Design the piece that joins a bought wheel to its axle. z = 0 is where the axle's taper measures 50 mm; z points outward.

- The axle is hardened 420 stainless. Its 1:10 taper narrows outward and ends at z 62. A 12 mm wide key, from z 6 to 56, lies parallel to the axis with its top 26.5 mm from it.
- An M30 nut on a 68 mm washer draws the hub on with 80 kN.
- The wheel's disc must seat at z 44. It has a 94 mm centre hole and takes five M14 knurled studs on 140 mm, which need 15 mm holes and a 12 mm seat.

The brake brings 669 N m. A side slip adds a 1.2 kN m tilting moment. The hub stands in mine water and must come off again after years. Twelve a year.

Water and later removal decide the material: 316 doesn't rust onto the axle, and against the hardened 420 it is less likely to seize than two soft stainless pieces.

The 1:10 bore takes the torque. With 80 kN and a friction of 0.15 it holds 0.15 x 80,000 x 0.0234/(0.05 + 0.15) = 1,400 N m, twice the brake's. The keyway is the second safeguard. At 26.8 mm from the axis it leaves 11 mm of metal in the 76 mm boss.

The hub is 64 mm long, 2 more than the taper, so the washer presses on the hub and never on the axle's end.

A 172 mm flange, 12 mm thick, puts the wheel at z 44. A cone behind it spreads the tilting moment into the boss. The 93.9 mm pilot centres the wheel. It is turned in two chuckings, then the five holes are reamed and the keyway is broached.

CAD program (build123d, mm):

```python
"""Hub."""

import math
from build123d import *

COLLAR_END = 134
SHIELD_T = 4
HUB_BORE, HUB_TAPER, HUB_D, HUB_L, HUB_FLANGE_D, HUB_FLANGE_T, HUB_FACE = 50, 1 / 10, 76, 64, 172, 12, 44  # DIN 1448; drawn up with 80 kN, the taper alone holds 1400 N m
PILOT_D, STUD_PCD, STUD_HOLE, STUDS = 94, 140, 15, 5  # wheel face: 5 x 140, M14 x 1.5
HUB_Z = COLLAR_END + SHIELD_T + 2
HUB_KEY = (12, 8, 5, 50)
HUB_KEY_Z = HUB_Z + HUB_L / 2 - 1


def way(degrees):
    return Vector(math.cos(math.radians(degrees)), math.sin(math.radians(degrees)))


def half_section(steps):
    """The half section of a round piece about z, from its corners as (diameter, z)."""
    with BuildSketch(Plane.XZ) as section:
        with BuildLine():
            Polyline(*[(d / 2, z) for d, z in steps], close=True)
        make_face()
    return section.sketch


def circle_of(diameter, count, start=0):
    return [(p.X, p.Y) for p in (way(start + 360 * k / count) * (diameter / 2) for k in range(count))]


STUD_SPOTS = circle_of(STUD_PCD, STUDS, 180)


def taper(z):
    """The diameter of the hub's seat, z along the hub."""
    return HUB_BORE - z * HUB_TAPER


HUB_KEY_R = round(taper(HUB_KEY_Z - HUB_Z)) / 2
HUB_BACK = [(HUB_D - 2, 0), (HUB_D, 1), (HUB_D, HUB_FACE - HUB_FLANGE_T - 8), (HUB_D + 16, HUB_FACE - HUB_FLANGE_T), (HUB_FLANGE_D - 2, HUB_FACE - HUB_FLANGE_T), (HUB_FLANGE_D, HUB_FACE - HUB_FLANGE_T + 1)]
HUB_FRONT = [(PILOT_D - 2.1, HUB_L), (PILOT_D - 0.1, HUB_L - 1), (PILOT_D - 0.1, HUB_FACE), (HUB_FLANGE_D - 2, HUB_FACE), (HUB_FLANGE_D, HUB_FACE - 1)]
HUB_INSIDE = [(taper(1) + 2, 0), (taper(1), 1), (taper(HUB_L), HUB_L)]
HUB_KEYWAY = HUB_KEY_R + 3.3

with BuildPart() as hub:
    revolve(half_section(HUB_BACK + HUB_FRONT[::-1] + HUB_INSIDE[::-1]), Axis.Z)
    Box(HUB_KEYWAY, HUB_KEY[0], HUB_L, align=(Align.MIN, Align.CENTER, Align.MIN), mode=Mode.SUBTRACT)
    with Locations(*STUD_SPOTS):
        Hole(STUD_HOLE / 2)

result = hub.part
```
